The battery of a small sumo robot is changed from below, without opening the body. This tray holds it and closes the hole. Datum: the pack's centre in plan, x right, y rearward, z up from the steel floor's underside; mm.

- Pack: 58 x 15.5 x 19 high, 38 g, its bottom at z 0; foam presses it down from above
- Leads leave its rear side at x 20 and x -2
- Floor: 1.5 thick, opening 61.8 x 19.3 with corners R2.2
- M3 threads in the floor at (±20, -13.5) and (0, 18.5)
- The ring is only 4 below the floor at the front screws; nothing may drag
- Above the floor, a sensor stands ahead at y -10, others at x ±31
- The soft pack must be shielded from knocks and sharp edges
- 200 a year

With 4 mm over the ring, the depth below the floor decides the tray. A bottom of 2.5 mm leaves about 1.5 mm clear and still sinks a countersunk M3 head, which is 1.9 mm deep. The lower edge is bevelled so that it does not catch.

It is printed in PA12 powder, which insulates and needs no tooling at this volume. Walls of 1.2 mm pass through the opening with 0.2 mm play and rise 16.5 mm, so they cover the cut steel edge and most of the pack. The pack has 0.5 mm all round, and its top stands 2.5 mm proud for the foam to press on.

A rim laps the opening by 1.8 mm. Ears carry the screws before and behind it, so the tray bridges the hole and stiffens the floor there. Two notches, 6 mm wide and open at the top, let the pack drop in with its leads attached.

The model, in CadQuery:

```python
"""Battery tray. Origin under the pack's middle, on the face that bears against the base."""

import cadquery as cq

SHEET = 1.5
M3_CLEAR = 3.4
LEAD_IN = 0.3
BATTERY_L = 58
BATTERY_W = 15.5
BATTERY_Y, BATTERY_PLAY = 27.5, 0.5
TRAY_WALL, TRAY_FLOOR, TRAY_RIM, TRAY_TOP, TRAY_R, TRAY_EAR_R = 1.2, 2.5, 2, 15, 2, 4.6
TRAY_L, TRAY_W = (size + 2 * (BATTERY_PLAY + TRAY_WALL) for size in (BATTERY_L, BATTERY_W))
TRAY_SCREWS = [(-20, 14), (20, 14), (0, 46)]  # before and behind the opening, so that the tray bridges it
POWER_LEAD_X, BALANCE_LEAD_X = 20, -2  # where the leads leave the pack
NOTCH_W, NOTCH_Z = 6, 2.5
SUNK_HEAD_D = 6.72

screws = [(x, y - BATTERY_Y) for x, y in TRAY_SCREWS]

tray = (
    cq.Workplane("XY")
    .rect(TRAY_L + 2 * TRAY_RIM, TRAY_W + 2 * TRAY_RIM)
    .extrude(-TRAY_FLOOR)
    .edges("|Z")
    .fillet(TRAY_R + TRAY_RIM)
)
for x, y in screws:
    ear = (
        cq.Workplane("XY", origin=(x, y / 2, 0))
        .slot2D(abs(y) + 2 * TRAY_EAR_R, 2 * TRAY_EAR_R, 90)
        .extrude(-TRAY_FLOOR)
    )
    tray = tray.union(ear)
tray = tray.faces("<Z").edges().chamfer(2 * LEAD_IN)

wall = (
    cq.Workplane("XY")
    .rect(TRAY_L, TRAY_W)
    .extrude(TRAY_TOP + SHEET)
    .edges("|Z")
    .fillet(TRAY_R)
    .faces(">Z")
    .edges()
    .chamfer(LEAD_IN)
)
pocket = (
    cq.Workplane("XY")
    .rect(TRAY_L - 2 * TRAY_WALL, TRAY_W - 2 * TRAY_WALL)
    .extrude(TRAY_TOP + SHEET)
    .edges("|Z")
    .fillet(TRAY_R - TRAY_WALL)
)
notches = (
    cq.Workplane("XY", origin=(0, TRAY_W / 2, NOTCH_Z + SHEET))
    .pushPoints([(x, 0) for x in (POWER_LEAD_X, BALANCE_LEAD_X)])
    .box(NOTCH_W, 3 * TRAY_WALL, TRAY_TOP, centered=(True, True, False))
)  # for the pack's leads
tray = tray.union(wall).cut(pocket).cut(notches)

underside = cq.Plane(origin=(0, 0, -TRAY_FLOOR), xDir=(1, 0, 0), normal=(0, 0, -1))
tray = (
    tray.copyWorkplane(cq.Workplane(underside))
    .pushPoints([(x, -y) for x, y in screws])  # the underside's y axis points to -y
    .cskHole(M3_CLEAR, SUNK_HEAD_D, 90, TRAY_FLOOR)
)

result = tray
```
